Please design the ring that locks a crossed roller bearing into the case of a large robot joint and also holds the joint's shaft seal. Measure from the case's front face, inward.

The case has an internal thread 184 x 1.5 from 0 to 10 mm. At 10 mm lies the bearing's outer ring, 180 mm outside and 149 inside. The seal is 140 x 160 x 10 and is pressed in from the front. An output flange of 180 mm turns 1 mm in front of the case, so nothing may stand proud.

The bearing carries a tilting moment of 1,100 N m, and half of its reaction comes on this ring. Fitters must be able to undo it during a repair, once the case has been lifted off the flange. Yearly need: 400.

With a flange turning 1 mm away, a hexagon or raised lugs are out. I drive the nut by six blind holes, 3 mm wide and 4 deep, on a 170.5 mm circle, with a pin spanner.

It is a plain turned ring, 10 mm long, threaded outside and bored 160 mm for the seal. The seal is also 10 mm wide, so it ends flush. A 0.5 mm chamfer leads it in from the front.

The tilting moment presses on half the ring with 2 x 1,100 / (π x 0.086) = 8.1 kN. About 7 mm of full thread over half the circumference gives 2,000 mm², so the thread sees some 4 MPa. Strength doesn't decide the alloy. I take 7075-T6 because the small pin holes must survive repeated use of the spanner.

The model, in FreeCAD:

```python
"""Large bearing nut. z runs inward, and the case's front face lies at z = 3, so the ring reaches from 3 to 13."""

import math
import FreeCAD as App
import Part
from FreeCAD import Vector

SEAM = 1  # running gap at each nose
LEAD_IN = 0.5
band = 0  # length of the reducer case that shows as a ring
pilot_depth = 12  # neck joint: depth of its pilot, and screws
neck_m = 8
flange_web = 7  # output flange: under the neck screws' heads
nut = (184, 1.5)  # thread of the nut that shuts the outer ring
seal = (140, 160, 10)  # nose seal, in that nut: bore, outside, width
NUT_PINS = 6
NUT_PIN = (3, 4)

reach_out = pilot_depth + band + SEAM  # output flange's face to the nose
flange = flange_web + neck_m
nut_start = flange + SEAM - reach_out
race_start = nut_start + seal[2]


def polar(r, angle, z=0):
    return Vector(r * math.cos(math.radians(angle)), r * math.sin(math.radians(angle)), z)


def circle_of(pcd, count, start=0, z=0):
    return [polar(pcd / 2, start + 360 * k / count, z) for k in range(count)]


def chamfered(corners):
    """The points of an outline of (diameter, z) or (diameter, z, chamfer), as (radius, z)."""
    points = []
    for k, (d, z, *size) in enumerate(corners):
        if not size:
            points.append((d / 2, z))
            continue
        for d2, z2, *_ in (corners[k - 1], corners[(k + 1) % len(corners)]):
            share = size[0] / math.hypot((d2 - d) / 2, z2 - z)
            points.append((d / 2 + (d2 - d) / 2 * share, z + (z2 - z) * share))
    return points


def half_section(corners):
    """The face that a round piece is revolved from."""
    points = [Vector(r, 0, z) for r, z in chamfered(corners)]
    return Part.Face(Part.makePolygon(points + points[:1]))


d, pitch = nut
bearing_nut_outline = [(seal[1], nut_start, LEAD_IN), (d, nut_start, pitch), (d, race_start, pitch), (seal[1], race_start, 0.3)]
nut_pin_spots = circle_of((seal[1] + d - 2 * pitch) / 2, NUT_PINS, 0, nut_start)

part = half_section(bearing_nut_outline).revolve(Vector(0, 0, 0), Vector(0, 0, 1), 360)
pin_d, pin_depth = NUT_PIN
part = part.cut([Part.makeCylinder(pin_d / 2, pin_depth, spot) for spot in nut_pin_spots])

result = part
Part.show(result)
```
